- Holds one end of a sheet skirt to the edge of a small vehicle's steel floor plate.
- Datum: the floor plate's upper face, and the inner face of the skirt.
- The skirt is 2 mm thick and stands upright, just outside the plate's edge. An M4 × 8 button-head screw comes through it, 5 mm above the datum face.
- The skirt's hole can lie a little off, since skirt and frame are both large.
- Load: a pull of about 200 N outward on the screw.
- Indoors, with knocks and dust. The skirt comes off now and then for repair.
- Four per vehicle, 800 a year.

This only has to offer a thread in the right place, so it is a small laser-cut tab of 6 mm S235, welded upright on the floor plate. After the skirt's 2 mm, the 8 mm screw has 6 mm left, which the tab's thickness uses in full.

The tab is 24 wide and 10 high. The thread sits at half height, with 3 mm of steel above it. The upper corners are rounded by 3 mm. At 200 N the foot bends with 200 × 5 = 1 N m, or 7 MPa over its 24 × 6 mm section.

I leave the tab blank until it is welded and tap it through the skirt's own hole. That takes up the error of both large pieces.

The part in build123d (millimetres):

```python
"""Side lug, drawn lying down: y points up from the floor plate's upper face, and the skirt's inner face lies on z = 6. BELLY and SKIRT_SCREW_Z are heights above the ground."""

from build123d import *

BELLY = 15
SKIRT_SCREW_Z = 26
BASE_T = 6
FLOOR = BELLY + BASE_T
LUG_W = 24
LUG_H = 10
DOWN = (Align.CENTER, Align.CENTER, Align.MAX)


def bore(d, depth, lead=0):
    """A hole down from each current location."""
    Cylinder(d / 2, depth, align=DOWN, mode=Mode.SUBTRACT)
    if lead:
        Cone(d / 2, d / 2 + lead, lead, align=DOWN, mode=Mode.SUBTRACT)


def rounded(corners):
    """An outline through (u, v, corner radius)."""
    with BuildSketch() as outline:
        Polygon(*[c[:2] for c in corners], align=None)
        for u, v, radius in corners:
            if radius:
                fillet(outline.vertices().sort_by_distance((u, v, 0))[0], radius)
    return outline.sketch


def lug_blank():
    return rounded([(-LUG_W / 2, 0, 0), (LUG_W / 2, 0, 0), (LUG_W / 2, LUG_H, 3), (-LUG_W / 2, LUG_H, 3)])


with BuildPart() as lug:
    extrude(lug_blank(), amount=BASE_T)
    with Locations((0, SKIRT_SCREW_Z - FLOOR, BASE_T)):
        bore(4, BASE_T)

result = lug.part
```
